A hand-set needle valve needs the part that guides and seals its stainless needle. The valve body's top face is the datum: it has an M16 x 1.5 thread 12 mm deep, and a copper ring 16 x 20 mm, 1.5 mm thick, lies on it. The needle has an M8 x 1 thread and below that a 9.92 mm land with an O-ring; at the normal setting the land reaches from 7 mm below the datum to 3 mm above. It must close by 1 mm from there, open by 4 mm, and never come out under pressure. A lock nut 4 mm high sits on top, and the handwheel's hub starts 25 mm above the datum. Nitrogen at up to 1.1 MPa, indoors, 150 a year.

The needle must be impossible to unscrew under pressure, so it goes in from below and the bonnet stops it. A 10 mm bore, 16 mm deep, takes the land and its O-ring, and ends in a shoulder 7 mm above the datum. The land meets that shoulder after 4 mm of opening. Gas pushes it up with at most 1.1 x 78.5 = 86 N.

Above the shoulder 10 mm of M8 x 1 thread moves the needle 1 mm a turn. The top face lies 17 mm above the datum. With the needle closed, 3 mm remain between lock nut and hub, so the nut can be freed.

The M16 stud is 10.5 mm long, ring included, and stays clear of the thread's floor. The 22 mm hexagon has a turned face of 21.6 mm, which covers the 20 mm ring.

Brass C360 turns easily from hexagon bar and does not gall on the stainless needle. Stud, bore and thread are cut in one chucking, so they share an axis.

The part in build123d (millimetres):

```python
"""Purge bonnet. The needle goes in from below, and can't be screwed out under pressure.
Heights run upward along the needle; the datum, the valve body's top face, lies at z = 24."""

import math
from build123d import *

PURGE_M = (16, 1.5)
PURGE_AF = 22
PURGE_FOOT = 15
PURGE_SEAT = 25.5
PURGE_BORE = 10
BACK_SEAT_Z = 31
LOCK_NUT_Z = 41
NEEDLE_M = (8, 1)
CUT = Mode.SUBTRACT
CENTRE = [(0, 0)]


def polar(r, angle, about=(0, 0)):
    return about[0] + r * math.cos(math.radians(angle)), about[1] + r * math.sin(math.radians(angle))


def ring(r, count, start=0, about=(0, 0)):
    return [polar(r, start + 360 * k / count, about) for k in range(count)]


def outline(points, plane=Plane.XY):
    return plane * Face(Wire.make_polygon([Vector(*p) for p in points]))


def prism(points, start, end, plane=Plane.XY, mode=Mode.ADD):
    extrude(outline(points, plane.offset(start)), end - start, dir=plane.z_dir, mode=mode)


def turned(points, plane=Plane.XY, mode=Mode.ADD):
    """A profile of (radius, height), revolved about the plane's normal."""
    revolve(plane * outline(points, Plane.XZ), Axis(plane.origin, plane.z_dir), mode=mode)


def rod(d, start, end, plane=Plane.XY, at=CENTRE, mode=Mode.ADD):
    with BuildSketch(plane.offset(start)) as sketch:
        with Locations(*at):
            Circle(d / 2)
    extrude(sketch.sketch, end - start, dir=plane.z_dir, mode=mode)


def hole(d, start, end, plane=Plane.XY, at=CENTRE):
    rod(d, start, end, plane, at, CUT)


def hexagon(flats, start, end, plane=Plane.XY, mode=Mode.ADD):
    prism(ring(flats / math.sqrt(3), 6), start, end, plane, mode)


def stud_profile(size, tip, shoulder):
    """An outside thread, from the chamfer at its tip to the relief at its shoulder."""
    r, way = size[0] / 2, math.copysign(1, shoulder - tip)
    deep, wide = round(0.75 * size[1], 1), math.ceil(15 * size[1]) / 10
    return [(r - deep, tip), (r, tip + way * deep), (r, shoulder - way * (wide + deep)), (r - deep, shoulder - way * wide), (r - deep, shoulder)]


def hex_profile(flats, start, end):
    """What is turned on hexagon bar: the chamfers of its corners."""
    land, corner = flats / 2 - 0.2, flats / math.sqrt(3) + 0.2
    return [(land, start), (corner, start + 1.5), (corner, end - 1.5), (land, end)]


bore = PURGE_BORE / 2
with BuildPart() as part:
    turned([*stud_profile(PURGE_M, PURGE_FOOT, PURGE_SEAT), *hex_profile(PURGE_AF, PURGE_SEAT, LOCK_NUT_Z), (0, LOCK_NUT_Z), (0, BACK_SEAT_Z), (bore, BACK_SEAT_Z),
            (bore, PURGE_FOOT + 1.5), (bore + 0.5, PURGE_FOOT)])
    hexagon(PURGE_AF, PURGE_FOOT, LOCK_NUT_Z, mode=Mode.INTERSECT)
    hole(NEEDLE_M[0], BACK_SEAT_Z, LOCK_NUT_Z)

result = part.part
```
